An indoor robot of 48 kg rolls on two driven wheels and two castors, and this part joins the front castor rigidly to the chassis. Measured from the castor's swivel axis, the castor's 60 x 60 mm top plate, 2 mm thick, has four 6.6 mm holes on a 48 mm square, and its screws can only come from below. The chassis' underside is 18 mm above the castor's top; two M8 screws come down from it, 48 mm to the left and right of the axis, through 20 mm round spacers that fill whatever height this part leaves. For a moment the castor may carry the whole 470 N, on a wheel that trails 21 mm behind its swivel. 150 are needed a year.

The part has to turn one bolt pattern into another inside 18 mm of height. A flat plate does it: S235, laser cut, tapped, tumbled and zinc plated.

I make it 8 mm thick. That gives the M6 castor screws 8 mm of thread and the M8 screws one full diameter, so no nuts are needed in the 10 mm gap above, where no spanner would reach.

The wheel trails by 21 mm, so the plate bends most when the wheel stands sideways. The nearer M8 screw's spacer then bears 470 x 69 / 96 = 338 N, and the moment at the swivel is 338 N x 48 mm = 16.2 N m. On a section 66 mm wide and 8 mm thick that is 23 MPa, so the threads set the thickness and not the bending. With the wheel straight behind, 470 N x 21 mm = 9.9 N m tips the plate about the line of the two M8 screws. Over the rim of a 20 mm spacer that asks about 490 N of each screw, a small part of what a tightened M8 clamps with.

The outline is 126 x 66 mm. It is full depth over the castor's top and tapers to 28 mm at the ends, around the two M8 holes. All corners are rounded, as a hand can reach them under the robot.

CAD program (CadQuery, mm):

```python
"""Castor plate."""

import cadquery as cq

SIDES = (1, -1)

CASTOR_TOP = 60
CASTOR_HOLES = 48
CASTOR_PLATE_T, SPACER_X = 8, 48


def four_ways(quarter):
    """Corners of an outline that is symmetric both ways, from those of one quarter."""
    half = list(quarter) + [(x, -y) for x, y in quarter[::-1]]
    return half + [(-x, -y) for x, y in half]


outline = four_ways([(CASTOR_TOP / 2 + 4, CASTOR_TOP / 2 + 3), (SPACER_X + 15, 14)])

result = (
    cq.Workplane("XY")
    .polyline(outline)
    .close()
    .extrude(CASTOR_PLATE_T)
    .edges("|Z and (>X or <X)")
    .fillet(8)
    .edges("|Z and (>Y or <Y)")
    .fillet(6)
    .faces(">Z")
    .workplane(origin=(0, 0, CASTOR_PLATE_T))
    .rarray(CASTOR_HOLES, CASTOR_HOLES, 2, 2)
    .hole(6)
    .pushPoints([(side * SPACER_X, 0) for side in SIDES])
    .hole(8)
)
```
